We need the right-hand wall of a jewelry box's wooden core, 300 a year. Measure from its outer face, back end and top edge.

- Core: 196.6 mm front to back, 64.8 mm high.
- Front and back walls: ends 11 mm thick, flush with the core's ends, tips 4 mm from the outer face.
- Floor: 6 mm thick, 188 mm long, flush underneath, edge 4.3 mm in.
- Divider's tenon: 4 mm thick, centred 60.2 mm from the back, tip 8.3 mm from the outer face, top 6 mm down.
- Brass hinge leg: 7.5 mm wide, centred 6 mm in, ending 42.3 mm from the back, sunk 2.5 mm. Its 2 mm screws sit 29.3 and 38.6 mm from the back, reach 15.5 mm down and pull with 43 N each.
- Hinge stay: 2 mm thick, same centreline, drops 20 mm, reaches 20.8 mm from the back.

Hide, 1.2 mm thick, bends round the outer corners; 0.6 mm suede folds over the top and inside.

The screws decide the material. They enter the top edge close to a corner, where fibreboard tends to split, so I use plywood. At 12 mm thick it leaves 2 mm on each side of the hinge recess and 4 mm on each side of the stay's pocket, which is 4 mm wide and 20 mm deep.

The ends are rebated 11 mm along the wall, leaving a 4 mm lip that covers the tips of front and back. The same lip runs along the bottom, outside the floor.

The divider gets a housing 4.2 mm wide and 4 mm deep. It stops 3.9 mm below the top, so the rim stays whole.

The wall is sawn and routed with its outer face on the table, then stood on edge for recess, pocket and 1.4 mm pilots. Every joint is gauged from that face, so uneven plywood doesn't move them. The outer corners are rounded to 1.5 mm for the hide, and the top inner edge to 1 mm for the suede.

The part in FreeCAD (millimetres):

```python
"""Base right. x = 0 is the middle of its length, with the back end at +x; y = 0 is the outer face and z = 0 the top edge."""

import FreeCAD as App
import Part
from FreeCAD import Vector

DEPTH = 199
BASE_HEIGHT = 66
GAP = 0.4  # between the shut rims
HIDE, SUEDE, WALL = 1.2, 0.6, 12
PANEL, LIP = 6, 4  # floor and top, and the lip that a rebate leaves
TONGUE = 11  # the ends of front and back, gauged from the outer face whatever the plywood's thickness
CORNER, FOLD = 1.5, 1  # rounds on the wood, under the hide and under the suede
PLAY = 0.2  # round routed pieces
CORE_D = DEPTH - 2 * HIDE
INSIDE_D = CORE_D - 2 * (WALL + SUEDE)
BASE_WALL = BASE_HEIGHT - 2 * SUEDE
BOARD = 4
HOUSING = 4
SHOULDER = 6
HOUSING_W = BOARD + PLAY
ROLLS, FOAM = 6, 20
SQUEEZE = 1  # a roll is that much wider than its place
DIVIDER, ROLL_PITCH = BOARD + 2 * SUEDE, FOAM + 2 * SUEDE - SQUEEZE
INSIDE_H = BASE_HEIGHT - SUEDE - PANEL
BAY_D = ROLLS * ROLL_PITCH
BAY_Y = (BAY_D - INSIDE_D) / 2
LONG_Y = BAY_Y + (BAY_D + DIVIDER) / 2
LEG_W, SIDE_LEG = 7.5, 44
LEAF, LEAF_GAP = 3.2, 0.2  # a leaf's thickness, and the gap between the shut leaves
LEAF_SCREWS = [LEG_W / 2 - SIDE_LEG, -31]  # those in the side leg, from the hinge's axis
SET_BACK = 0.5
LEAF_BACK = LEAF + LEAF_GAP / 2
HINGE_Y, HINGE_Z = DEPTH / 2 + SET_BACK, SUEDE + GAP / 2
RECESS = LEAF_BACK - HINGE_Z
POCKET_W, POCKET_OUT = WALL - 2 * LIP, 24.5
POCKET = 20  # the shut stay lies on its floor
PILOT = 1.4
PILOT_L = 16.5


def slot(centre, run, side, depth):
    """A slot with a round end about centre and a square end at centre + run; side is half its width."""
    tip = centre - Vector(run).normalize() * side.Length
    arc = Part.Arc(centre + side, tip, centre - side).toShape()
    sides = Part.makePolygon([centre - side, centre - side + run, centre + side + run, centre + side])
    return Part.Face(Part.Wire([arc] + sides.Edges)).extrude(depth)


# Plywood, rebated for the floor and for the ends of front and back
part = Part.makeBox(CORE_D, WALL, BASE_WALL, Vector(-CORE_D / 2, 0, -BASE_WALL))
fold = [e for e in part.Edges
        if e.CenterOfMass.y > WALL - 0.01 and e.CenterOfMass.z > -0.01]
part = part.makeFillet(FOLD, fold)
corners = [e for e in part.Edges
           if e.CenterOfMass.y < 0.01 and abs(e.CenterOfMass.z + BASE_WALL / 2) < 0.01]
part = part.makeFillet(CORNER, corners)
panel_rebate = Part.makeBox(CORE_D, WALL, PANEL, Vector(-CORE_D / 2, LIP, -BASE_WALL))
end_rebates = [
    Part.makeBox(2 * TONGUE, WALL, BASE_WALL, Vector(x - TONGUE, LIP, -BASE_WALL))
    for x in (-CORE_D / 2, CORE_D / 2)
]
part = part.cut(panel_rebate)
for rebate in end_rebates:
    part = part.cut(rebate)

# A stopped housing for a divider's tenon
housing = slot(
    Vector(LONG_Y, WALL, -SHOULDER),
    Vector(0, 0, -INSIDE_H),
    Vector(HOUSING_W / 2, 0, 0),
    Vector(0, -HOUSING, 0),
)
part = part.cut(housing)

# The hinge's leaf, its stay and its screws; both slots run out through the rear end
hinge = Vector(HINGE_Y, WALL / 2, 0)
leaf_r = LEG_W / 2 + PLAY
leaf_run = Vector(SIDE_LEG + PLAY - leaf_r, 0, 0)
leaf_recess = slot(hinge - leaf_run, leaf_run, Vector(0, leaf_r, 0), Vector(0, 0, -RECESS))
stay_run = Vector(POCKET_OUT - POCKET_W / 2, 0, 0)
stay_pocket = slot(hinge - stay_run, stay_run, Vector(0, POCKET_W / 2, 0), Vector(0, 0, -POCKET))
pilots = [
    Part.makeCylinder(PILOT / 2, PILOT_L, hinge + Vector(y, 0, -PILOT_L))
    for y in LEAF_SCREWS
]
part = part.cut(leaf_recess).cut(stay_pocket)
for pilot in pilots:
    part = part.cut(pilot)

result = part.removeSplitter()
Part.show(result)
```
